Under a roller conveyor a small air valve and a sensor junction box need a seat beside an 80 x 80 x 3 cross tube. Design that seat.

Datum: the tube's middle line at its underside; x along the tube, y to the side.
- Junction box: 170 x 40 x 50 high, two tapped M10 holes 125 apart in its base. Middle at x 60, y 80.
- Valve: 70 x 40 x 50 high, two tapped M6 holes 50 apart in its base. Middle at x -110, y 80.

Both stand level with the tube's underside and are screwed from below, because rollers cover them from above. Together they weigh about 0.5 kg. Allow for a 200 N tug on a cable. Indoors, some glass dust. One per conveyor, twelve a year.

A flat plate against the tube's underside puts both units at the right level and leaves their screws open from below. It is S235, laser-cut, with the four holes drilled, and it welds to the tube.

It measures 320 x 150. It covers the tube's full 80 mm width and reaches 70 beyond it. The two units stand 20 clear of the tube, with 10 of plate beyond them and 15 at each end. Corners are rounded to 8, since fitters reach in here.

The holes are 11 mm for the M10 and 6.6 mm for the M6 screws. At 8 mm thick the plate is far stronger than it needs to be: a 200 N tug at the outer edge bends it with 14 N m, or about 4 MPa.

The part in CadQuery (millimetres):

```python
"""Valve plate. Lies under the cross tube (TIE), whose middle is y = 0 and whose underside is z = 8."""

import cadquery as cq

CLEAR = {4: 4.5, 6: 6.6, 8: 9, 10: 11, 12: 13.5, 16: 17.5, 20: 22, 24: 26}  # ISO 273 clearance holes
BAR_PITCH = 625
HOLE_PITCH = BAR_PITCH / 10
TIE = (80, 80, 3)
VALVE_PLATE = (320, 150, 8)
STOP_VALVE_X = -110
STOP_VALVE_BOLTS = 50
TIE_JUNCTION_X = 60

VALVE_ROW = VALVE_PLATE[1] - TIE[0] / 2 - 30  # from the tie's middle

plate = (
    cq.Workplane("XY", origin=(0, (VALVE_PLATE[1] - TIE[0]) / 2, 0))
    .box(*VALVE_PLATE, centered=(True, True, False))
    .edges("|Z")
    .fillet(8)
    .faces(">Z")
    .workplane(origin=(TIE_JUNCTION_X, VALVE_ROW, 0))
    .rarray(2 * HOLE_PITCH, 1, 2, 1)
    .hole(CLEAR[10])
    .faces(">Z")
    .workplane(origin=(STOP_VALVE_X, VALVE_ROW, 0))
    .rarray(STOP_VALVE_BOLTS, 1, 2, 1)
    .hole(CLEAR[6])
)

result = plate
```
